The cap closes the top of a robot's steering motor, holds the rotor's upper bearing and carries the encoder board.

Heights are from the motor housing's top face.
- Housing: Ø68 outside, Ø52 bore, three M3 threads on radius 30 at 60°, 180° and 300°. Windings reach up to −2.5.
- Bearing 6804 (20 × 32 × 7), from 0 to 7. Its outer ring stands still; the shaft must not be loaded endwise.
- A magnet ring, Ø28, turns with the shaft and ends at 11.5. The board reads it across 1 mm.
- Encoder board: Ø50 × 1.6, two M2.5 screws on radius 21 at ±90°, heads 1.4 high. Its 3 mm lead leaves at 0°.
- A flat lid, 2 mm thick, goes on top, held by the same three M3 screws.
- Room: a cable coil winds in to Ø72 around the cap. At 0° its underside lies at 11.7 with the wheel straight, and the encoder's lead must pass beneath. The coil's cables come up through the hollow shaft and cross over the lid, which leaves 19 mm of height with the lid.
- 0.32 N m at 3,000 rpm; 1,200 a year.

Bearing and housing bore must share one axis, so I turn the cap from 6061 bar and cut the spigot and the bearing seat in one chucking. The spigot is Ø51.96 and 2 mm deep, which stays 0.5 mm off the windings. The seat is Ø32.01, so that the standing ring slides, and it ends at 7.2: the 0.2 mm of float keeps end load off the shaft.

Above it a Ø29 opening clears the magnet ring by 0.5 mm all round. The board's face lies at 12.5, 1 mm over the magnets, in a recess of Ø52 and 3.5 mm that takes board and screw heads. That makes the cap 16 mm high above the housing, and 18 mm with the lid, 1 mm under the cables that cross it. Its Ø68 matches the housing and leaves 2 mm to the cable coil. A 4 mm slot lets the lead out sideways. Its floor lies at 7, so the lead's top is at 10 and passes under the coil. It starts at radius 18, 2 mm outside the bearing seat.

The part in build123d (millimetres):

```python
"""Motor cap. The housing's top face, from which the brief counts heights, lies at z = 62 here."""

from math import cos, dist, radians, sin
from build123d import *

PITCH = {2.5: 0.45, 3: 0.5, 4: 0.7, 5: 0.8, 6: 1}
PASS = {2.5: 2.9, 3: 3.4, 4: 4.5, 5: 5.5, 6: 6.6}  # clearance holes
SEAT = 0.01  # a ball bearing's turning ring is pressed (k5, N7), and its standing ring slides by as much (g6, H7)
PLAY = 0.04  # running, sliding and glued fits
END_FLOAT = 0.2  # keeps a stack of turned lengths from loading a pair of bearings
MOTOR_D = 52
MOTOR_CASE = 68
MOTOR_TOP = 62
CAP_BOLT_R = 30
CAP_TOP = 78
ENCODER_Z = 74.5
ENCODER_BOLT_R = 21
ENCODER_SLOT = (4, 18, 69)  # lets the encoders' lead out under the cable loop: width, from what radius, floor
ROTOR_BEARING = (20, 32, 7)
ROTOR_BEARING_Z = (34, 62)
MOTOR_CAP = [(ROTOR_BEARING[1] + SEAT, MOTOR_TOP - 2, 0.5), (MOTOR_D - PLAY, MOTOR_TOP - 2, 0.5), (MOTOR_D - PLAY, MOTOR_TOP), (MOTOR_CASE, MOTOR_TOP, 0.5), (MOTOR_CASE, CAP_TOP, 0.5), (52, CAP_TOP, 0.5),
             (52, ENCODER_Z), (29, ENCODER_Z), (29, ROTOR_BEARING_Z[1] + ROTOR_BEARING[2] + END_FLOAT), (ROTOR_BEARING[1] + SEAT, ROTOR_BEARING_Z[1] + ROTOR_BEARING[2] + END_FLOAT)]


def circle_of(radius, count, start=0):
    return [(radius * cos(radians(start + 360 * k / count)), radius * sin(radians(start + 360 * k / count))) for k in range(count)]


def toward(a, b, length):
    return tuple(p + (q - p) * length / dist(a, b) for p, q in zip(a, b))


def half_section(corners):
    """Radius and height of each point of a turned profile, with its chamfers cut; a blend keeps its radius."""
    points, out = [(c[0] / 2, c[1]) for c in corners], []
    for k, (point, (_, _, *edge)) in enumerate(zip(points, corners)):
        if edge and edge[0] > 0:
            out += [toward(point, neighbour, edge[0]) for neighbour in (points[k - 1], points[(k + 1) % len(points)])]
        else:
            out.append((*point, *[-radius for radius in edge]))
    return out


def profile(corners):
    return rounded(half_section(corners), Plane.XZ)


def rounded(corners, plane=Plane.XY):
    """A polygon; a corner's third number is its radius."""
    with BuildSketch(plane) as sketch:
        with BuildLine():
            Polyline([c[:2] for c in corners], close=True)
        make_face()
        for x, y, radius in (c for c in corners if len(c) > 2):
            fillet(sketch.vertices().sort_by_distance((x, y, 0))[0], radius)
    return sketch.sketch


def level(z):
    return Plane.XY.offset(z)


def drill(face, points, d, depth):
    with Locations(face), Locations(*points):
        Cylinder(d / 2, depth, align=(Align.CENTER, Align.CENTER, Align.MAX), mode=Mode.SUBTRACT)


def tap(face, points, m, depth):
    """Blind threads, drilled three pitches deeper."""
    drill(face, points, m, depth)
    drill(face, points, m - PITCH[m], depth + 3 * PITCH[m])


with BuildPart() as cap:
    revolve(profile(MOTOR_CAP), Axis.Z)
    drill(level(CAP_TOP), circle_of(CAP_BOLT_R, 3, 60), PASS[3], CAP_TOP - MOTOR_TOP)
    tap(level(ENCODER_Z), circle_of(ENCODER_BOLT_R, 2, 90), 2.5, 5.5)
    width, start, floor = ENCODER_SLOT
    with BuildSketch(level(floor)):
        with Locations((start + MOTOR_CASE / 4, 0)):
            SlotOverall(MOTOR_CASE / 2, width)
    extrude(amount=CAP_TOP - floor, mode=Mode.SUBTRACT)

result = cap.part
```
